Two keys on top of a household robot start it and send it home. This is the piece that the finger presses.

- Datum: the cover's outer face, with depths measured inward. The key's face lies flush with it.
- The cover is 4.5 mm thick, with a round hole of 16.6 mm.
- Under the hole's middle stands a switch stem, 3.5 mm in diameter. Its end is 3.4 mm deep, and 9.5 mm of it is free.
- The switch trips with 1.6 N after 0.25 mm.
- The second key is 28 mm away, centre to centre.
- The key must not come out when the robot is turned over or picked at with a fingernail.
- 120,000 a year.

A 16 mm cap leaves 0.3 mm all round in the 16.6 mm hole, enough to move freely without showing a wide gap.

The key holds itself on the switch. A 6 mm post inside the cap has a 3.45 mm bore that grips the 3.5 mm stem over 3 mm, with a small chamfer to start it. A press fit alone could be picked off, so the skirt ends in an 18.4 mm flange under the cover. It sits 0.2 mm below the cover's inner face: clear of it at rest, and caught by it when someone pulls.

It is moulded in ABS with a 1.6 mm face and a skirt of about 1.2 mm. The flange is also where the mould parts, so the visible face has no seam.

The model, in OpenSCAD:

```openscad
// Button. Pushed on the stem of its switch; its flange keeps it under the cover.
//
// The key lies face down: z runs inward, and the cover's outer face is at z = 20.

$fn = 96;

TOP_WALL = 2.5;
DRAFT = 0.7;
PCB_T = 1.6;
ROOF = 20;  // the cover's outer face
DECK = 22;  // where the cover's two layers meet
CEILING = DECK + TOP_WALL;
BUTTON_D = 16;
BUTTON_FLANGE = [18.4, CEILING + 0.2, CEILING + 1.3];
BOARD_Z = 38;
eps = 0.01;

tip = BOARD_Z - PCB_T - 13;
r = BUTTON_D / 2;
d = BUTTON_FLANGE[0];
z0 = BUTTON_FLANGE[1];
z1 = BUTTON_FLANGE[2];

edge_r = 0.6;  // rounding of the outer face's rim
lean = atan(0.1 / (z0 - ROOF));  // of the button's side

// A round post of diameter d at z0, tapering towards z1.
module boss(d, z0, z1, draft = DRAFT) {
    high = z1 - z0;
    translate([0, 0, z0])
        cylinder(h = high, r1 = d / 2, r2 = d / 2 - high * tan(draft));
}

// A hole of diameter d from z0 up through the face at z1.
module bore(d, z0, z1) {
    translate([0, 0, z0])
        cylinder(h = z1 - z0 + eps, d = d);
}

// Chamfers the mouth of a hole of diameter d that opens upward at z.
module lead_in(d, z, size = 0.4) {
    deep = size + 0.1;
    translate([0, 0, z - deep])
        cylinder(h = deep + eps, r1 = d / 2 + size - deep, r2 = d / 2 + size + eps);
}

module shell() {
    edge_x = r - 0.1 - edge_r * tan((90 - lean) / 2);
    steps = 24;
    rim = [for (i = [0 : steps])
        let (a = -90 + (90 - lean) * i / steps)
        [edge_x + edge_r * cos(a), ROOF + edge_r + edge_r * sin(a)]];

    rotate_extrude()
        polygon(concat(
            [[0, ROOF]],
            rim,
            [
                [r, z0],
                [d / 2, z0],
                [d / 2, z1],
                [r - 1.2, z1],
                [r - 1.3, ROOF + 1.6],
                [0, ROOF + 1.6]
            ]
        ));
}

difference() {
    union() {
        shell();
        boss(6, ROOF + 1, tip + 3);
    }
    bore(3.45, tip, tip + 3);
    lead_in(3.45, tip + 3, 0.3);
}
```
